Needed: one of the two folding blades of a drone rotor that turns clockwise seen from above.
- The datum is the pivot, an upright 5 mm pin 26 mm from the rotor axis.
- A grooved bronze bush, 7 mm outside and 6.5 mm long, turns on the pin and must stay fixed in the blade.
- The root fits a 6.5 mm space between washers, and must clear a post whose nearest corner is 9.2 mm from the pivot. That corner belongs to a stop, which the root's straight side, 8 mm from the pivot, must meet when the blade lags by 100 degrees.
- The next rotor's axis is 620 mm away, and its blades are as long.
- The pair lifts 54 N at 4,750 rpm and hovers at about 3,700 rpm.
- Crews break blades and replace them in the field, so the piece must be cheap.
- Sun, fertiliser and grit.
- 1,600 a year.

A twisted blade that gets broken and replaced, at 1,600 a year, justifies a mould. I use PA6 with 30% glass and mould it round the bush, whose groove then holds it endways.

The blade reaches 263 mm from the pivot, or 289 mm from the axis, which leaves 42 mm to the next rotor's tips. The chord is 55 mm at its widest and 18 mm at the tip. Its angle falls from about 19 to 7 degrees, because the tip moves faster. Edges are 0.9 mm thick.

At about 32 g, centred 126 mm from the axis, the blade pulls 1.0 kN. That is 22 MPa on the nylon round the bush and 17 MPa in the 9 x 6.5 mm that remain beside it. The root's 8 mm radius clears the post's nearest corner by 1.2 mm, and its straight side meets the stop. Lift also bends the root, so its fatigue life must be proved in a spin test.

CAD program (CadQuery, mm):

```python
"""CW blade."""

import math
import cadquery as cq

BLADE_LENGTH = 263
ROOT_R = 8
ROOT_THICK = 4.5
ROOT_PAD = 26
EYE_THICK, EYE_DRAFT, EYE_BUSH, EYE_GROOVE, EYE_GROOVE_DEEP = 6.5, 5, 7, 2, 0.3
BLADE_ROWS = [(7, 6.5, 0, -6.5, 0, 2.6), (14, 8.5, 0.3, -9.5, -0.6, 3), (22, 12, 1.6, -15, -2, 3.4), (30, 14.5, 3.6, -21.5, -4.4, 3.8),
              (39, 15.8, 5.4, -28.5, -7.8, 4), (48, 16, 6.2, -34.5, -10.8, 4.1), (57, 15.9, 6.2, -36, -11.4, 4.1), (68, 15.6, 5.9, -34, -10.3, 4),
              (83, 15.1, 5.3, -31, -8.6, 3.8), (103, 14.4, 4.5, -27.6, -6.7, 3.5), (128, 13.6, 3.7, -24, -5, 3.2), (155, 12.7, 3, -20.6, -3.7, 2.9),
              (182, 11.8, 2.3, -17.5, -2.7, 2.5), (209, 10.8, 1.8, -14.6, -1.9, 2.1), (236, 9.9, 1.4, -11.8, -1.4, 1.8), (BLADE_LENGTH, 9, 1.1, -9, -1.1, 1.5)]
BLADE_EDGE = 0.9


def tan(degrees):
    return math.tan(math.radians(degrees))


def turned(profile):
    """Revolves a list of (radius, z) about z."""
    return cq.Workplane("XZ").polyline(profile).close().revolve(360, (0, 0, 0), (0, 1, 0))


def aerofoil(row, hand, share):
    """Points from the trailing to the leading edge: share 1 gives the back, -1 the face, 0 the camber line."""
    x, front, front_z, rear, rear_z, thick = row
    camber = 0.035 * (front - rear) * min(1, (x - BLADE_ROWS[0][0]) / 40)
    points = []
    for t in (0, 0.15, 0.33, 0.52, 0.7, 0.85, 0.95, 1):
        full = min(1, 2.4 * t * math.sqrt(1 - t) * (1.15 - 0.1 * t))
        z = rear_z + (front_z - rear_z) * t + 4 * camber * t * (1 - t) + share * (BLADE_EDGE + (thick - BLADE_EDGE) * full) / 2
        points.append(cq.Vector(x, hand * (rear + (front - rear) * t), z))
    return points


def curve(points):
    return cq.Edge.makeSpline(points, parameters=[0, 0.15, 0.33, 0.52, 0.7, 0.85, 0.95, 1])


def bush_profile(bore):
    r, half = EYE_BUSH / 2, EYE_THICK / 2
    upper = [(r - EYE_GROOVE_DEEP, EYE_GROOVE / 2), (r, EYE_GROOVE / 2), (r, half), (bore / 2, half)]
    return upper + [(x, -z) for x, z in reversed(upper)]


hand = -1

sections = []
for row in BLADE_ROWS:
    back, face = aerofoil(row, hand, 1), aerofoil(row, hand, -1)
    sections.append(cq.Wire.assembleEdges([curve(back), cq.Edge.makeLine(back[-1], face[-1]),
                                           curve(face), cq.Edge.makeLine(face[0], back[0])]))

part = (
    cq.Workplane("XY")
    .center(ROOT_PAD / 2 - ROOT_R / 2, 0)
    .slot2D(ROOT_PAD + ROOT_R, 2 * ROOT_R)
    .extrude(ROOT_THICK / 2, both=True)
    .union(cq.Workplane(obj=cq.Solid.makeLoft(sections)))
)
rise = (EYE_THICK - ROOT_THICK) / 2
for side in (1, -1):
    boss = cq.Solid.makeCone(ROOT_R, ROOT_R - rise * tan(EYE_DRAFT), rise,
                             cq.Vector(0, 0, side * ROOT_THICK / 2), cq.Vector(0, 0, side))
    part = part.union(cq.Workplane(obj=boss))

result = part.cut(turned(bush_profile(0)))
```
